- The last piece of a robot's wrist; tools are screwed to it. 300 a year.
- Datum: the tool face. It follows ISO 9409-1-40-4-M6: 50 h8 outside, 25 mm recess, four M6 and a 6 mm dowel on a 40 mm circle.
- A crossed roller bearing carries it: 25 mm bore, inner ring from 16.5 to 24.5 mm behind the face, with a 0.2 mm shim in front.
- A lip seal for a 30 mm shaft runs from 12.5 to 16.5 mm behind the face, in a fixed ring that ends at 12.5.
- Behind the bearing, a washer and a gear cup with 11 mm bores are drawn on by six M4 screws on 19 mm. Three 3 mm pins on the same circle help to drive.
- Loads: 10 kg at the face, 33 N m peak torque.
- Chips and dust outside, grease inside. Zero must be markable with a pin: it lies in an 8 mm round notch in the fixed ring, centred 26.5 mm from the axis, and in a like one here, opposite the dowel.

The standard fixes the face, and the bearing and seal fix the diameters behind it. What remains is to join them in 28.6 mm of length. One turned piece of C45 keeps all of them on one axis.

The seal would wear a soft shaft, so the 30 mm neck is induction hardened and ground. The bearing's journal is ground too. No wheel can grind into a square corner: the radius left at the shoulder, about 0.3 mm, would hold the 0.2 mm shim off it. So a relief groove runs 1.5 mm along the journal there, 0.2 mm deep. The shim can drop into it by as much, so the groove also slants 0.2 mm into the shoulder, and the shim lies flat wherever it settles. The bearing's ring keeps 6.2 mm of journal. Beside the M4 threads the groove leaves 0.8 mm of wall, but only beyond the ends of their screws. An 11 mm spigot at the rear centres washer and cup.

The M6 threads are blind, so that neither chips nor grease can pass. They are 9 mm deep, and the drill needs 10.5. The rim is only 9 mm thick, so I build it up behind by 2.5 mm at 47 mm across. That leaves 1 mm of floor, and 1 mm to the seal's ring. A common drill's point would reach 1.5 mm deeper and break through, so the bottom of each hole is cut with a flat 5 mm end mill.

Six M4 screws at about 5.5 kN hold 6 × 5,500 × 0.15 × 0.0095 = 47 N m by friction, against 33. The pins, pressed in here, are the reserve. A notch in the rim marks zero.

The model, in CadQuery:

```python
"""Tool flange. z runs along its axis and out of the tool face, which lies at z = 62.5."""

import cadquery as cq

LEAD = 0.5  # lead-in chamfer of seats and spigots
SLIP = 0.04  # comes off a turned spigot
GAUGE_PIN, DRIVE_PIN = (6, 12), (3, 12)  # the tool's dowel; the hardened pins that help cup and washer to drive the flange
PITCH = {4: 0.7, 6: 1}


class CUP:
    depth = 21.4
    bore = 11
    out_pcd = 19
    out_screw = 4


CUP_Z = 14.5


class ROLLER:  # crossed roller bearing, 0 to -0.1 wide; its seats are short by the nip, so that both rings are clamped
    bore = 25
    width = 8
    z = 38
    inner_nip = 0.03


SHIM = (ROLLER.bore, 30, 0.2)  # between the inner ring and the flange's shoulder; it is chosen for each ring and journal, to a nip of 0.02 to 0.04


class FLANGE:  # ISO 9409-1-40-4-M6; the zero notch's width, and its middle from the axis
    d = 50
    rim = 9
    neck = 30
    z = 51
    pcd = 40
    recess = (25, 6)
    thread = 9
    notch = (8, 26.5)


FLANGE_BACK = (47, 2.5)  # built up behind the rim, so that the tap has room in a blind hole
RELIEF = (1.5, 0.2, 0.5)  # the grinding wheel runs out here: along the journal, deep, and up the shoulder, so that the shim lies flat


def bolt_circle(plane, pcd, count, start=0):
    return cq.Workplane(plane).polarArray(pcd / 2, start, 360, count)


BEARING_END = ROLLER.z + ROLLER.width
OUTPUT_FACE = cq.Plane(origin=(0, 0, ROLLER.z + ROLLER.inner_nip), xDir=(1, 0, 0), normal=(0, 0, -1))
OUTPUT_HOLES = bolt_circle(OUTPUT_FACE, CUP.out_pcd, 6)
OUTPUT_PINS = bolt_circle(OUTPUT_FACE, CUP.out_pcd, 3, 30)
FLANGE_T = FLANGE.rim + FLANGE_BACK[1]
TOOL_FACE = cq.Plane(origin=(0, 0, FLANGE.z + FLANGE_T), xDir=(1, 0, 0), normal=(0, 0, 1))
ROLL_NOTCH = cq.Workplane(TOOL_FACE).pushPoints([(-FLANGE.notch[1], 0)])


def turn(points):
    """Revolves a half section of (radius, z) points about z."""
    return cq.Workplane("XZ").polyline(points).close().revolve(360, (0, 0, 0), (0, 1, 0))


def sink(places, d, depth):
    return places.circle(d / 2).extrude(-depth)


def seat(z, d, depth, lead=LEAD):
    """A bore that centres something, with its lead-in."""
    return turn([(0, z), (d / 2 + lead, z), (d / 2, z - lead), (d / 2, z - depth), (0, z - depth)])


def dowel_hole(places, dowel):
    """Reamed for one half of a dowel."""
    return sink(places, dowel[0], dowel[1] / 2 + 1.5).union(sink(places, dowel[0] - 0.2, dowel[1] / 2 + 2.3))


def tap(places, size, depth):
    """A blind thread, drilled three pitches deeper."""
    return sink(places, size, depth).union(sink(places, size - PITCH[size], depth + 3 * PITCH[size]))


FLANGE_PILOT = CUP_Z + CUP.depth - 2  # the end of the spigot that centres washer and flexspline
JOURNAL_END, JOURNAL_ROOT, JOURNAL_D = ROLLER.z + ROLLER.inner_nip, BEARING_END + SHIM[2], ROLLER.bore - SLIP / 2  # ground, g6
FLANGE_JOURNAL = [((CUP.bore - SLIP) / 2 - LEAD, FLANGE_PILOT), ((CUP.bore - SLIP) / 2, FLANGE_PILOT + LEAD), ((CUP.bore - SLIP) / 2, JOURNAL_END),
                  (JOURNAL_D / 2 - LEAD, JOURNAL_END), (JOURNAL_D / 2, JOURNAL_END + LEAD), (JOURNAL_D / 2, JOURNAL_ROOT - RELIEF[0]),
                  (JOURNAL_D / 2 - RELIEF[1], JOURNAL_ROOT - RELIEF[0] + RELIEF[1]), (JOURNAL_D / 2 - RELIEF[1], JOURNAL_ROOT + RELIEF[1]),
                  (JOURNAL_D / 2 + RELIEF[2], JOURNAL_ROOT)]
FLANGE_NECK = [(FLANGE.neck / 2 - 0.3, JOURNAL_ROOT), (FLANGE.neck / 2, JOURNAL_ROOT + LEAD), (FLANGE.neck / 2, FLANGE.z)]  # hardened and ground for the lip seal
RIM_R = (FLANGE.d - SLIP / 2) / 2  # h8
FLANGE_RIM = [(FLANGE_BACK[0] / 2, FLANGE.z), (FLANGE_BACK[0] / 2, FLANGE.z + FLANGE_BACK[1]), (RIM_R, FLANGE.z + FLANGE_BACK[1]),
              (RIM_R, FLANGE.z + FLANGE_T - LEAD), (RIM_R - LEAD, FLANGE.z + FLANGE_T)]
TOOL_HOLES = bolt_circle(TOOL_FACE, FLANGE.pcd, 4, 45)
TOOL_DOWEL = cq.Workplane(TOOL_FACE).pushPoints([(FLANGE.pcd / 2, 0)])
TOOL_DRILL = FLANGE.thread + 1.5 * PITCH[6]

result = (
    turn([(0, FLANGE_PILOT), *FLANGE_JOURNAL, *FLANGE_NECK, *FLANGE_RIM, (0, FLANGE.z + FLANGE_T)])
    .cut(seat(FLANGE.z + FLANGE_T, *FLANGE.recess))
    .cut(sink(TOOL_HOLES, 6, FLANGE.thread))
    .cut(sink(TOOL_HOLES, 6 - PITCH[6], TOOL_DRILL))
    .cut(dowel_hole(TOOL_DOWEL, GAUGE_PIN))
    .cut(sink(ROLL_NOTCH, FLANGE.notch[0], FLANGE_T))
    .cut(tap(OUTPUT_HOLES, CUP.out_screw, 7.9))
    .cut(dowel_hole(OUTPUT_PINS, DRIVE_PIN))
)
```
